Our robot finds its way by a camera that looks straight down at floor codes. Design what it hangs from.

The datum is the lens axis at the camera's top face, X forward, Y left. The camera is 40 × 40 mm, weighs 110 g and has four M3 threads on 28 × 28 mm in its top. A 3.5 mm cable with a plug already fitted leaves the middle of that face, upward. Two posts end at the same height, at (±58,−14), each with an M4 thread; their screws also hold cable clips on top.

When a parcel is dropped on the robot, allow a shock of 50 g. Relative to the posts the lens may then move 1 mm, because a window lies close below it. The camera must come out without cutting the cable. Plan for 2,000 a year.

Post tops and camera top are level, so a flat piece is enough, with no bends to upset the lens's aim. It is cut by laser from 3.04 mm 5052-H32 and deburred.

A 16 mm wide bar joins the posts, and a 40 × 40 mm pad matches the camera. At 50 g the camera pulls with 54 N. Over the 116 mm span the bar sags 54 × 116³ / (48 × 70,000 × 37.5) = 0.7 mm. The camera hangs 14 mm beside the posts' line, and that twist adds about 0.1 mm, still within the 1 mm allowed.

An 8 mm slot runs from the pad's edge to its middle. The cable slides in sideways, so the plug needn't pass through a hole. The slot is on the side away from the posts and leaves 18 mm of metal at the middle, where the stress is about 1,570 / 27.7 = 57 MPa.

Clearance holes for M3 and M4 leave a little room to centre the lens.

The model, in CadQuery:

```python
"""Reader bracket."""

import cadquery as cq

SHEET = 3.04
CLEAR = {3: 3.4, 4: 4.5, 5: 5.5, 6: 6.6}
LOOM_X = 58
LOOM_Y = (-14, -104)
LOOM_POSTS = [(x, y) for y in LOOM_Y for x in (LOOM_X, -LOOM_X)]
READER = (40, 40, 30)
READER_SCREW_PITCH = 28
READER_BAR_W = 16
READER_SLOT = 8


def grid(dx, dy):
    return [(sx * dx / 2, sy * dy / 2) for sx in (1, -1) for sy in (1, -1)]


READER_SCREWS = grid(READER_SCREW_PITCH, READER_SCREW_PITCH)


def reader_bracket(thickness):
    """A bridge between the inner loom posts, with a pad that the reader hangs from and a slot for its cable."""
    pad = cq.Workplane("XY").rect(*READER[:2]).extrude(thickness)
    piece = (
        cq.Workplane("XY")
        .center(0, LOOM_Y[0])
        .rect(2 * LOOM_X + READER_BAR_W, READER_BAR_W)
        .extrude(thickness)
        .union(pad)
        .edges("|Z")
        .fillet(4)
    )
    slot = (
        cq.Workplane("XY")
        .center(0, READER[1] / 2)
        .slot2D(READER[1] + READER_SLOT, READER_SLOT, 90)
        .extrude(thickness)
    )
    piece = piece.cut(slot)
    for places, size in ((READER_SCREWS, 3), (LOOM_POSTS[:2], 4)):
        piece = (
            piece.faces(">Z")
            .workplane(origin=(0, 0, 0))
            .pushPoints(places)
            .hole(CLEAR[size])
        )
    return piece


result = reader_bracket(SHEET)
```
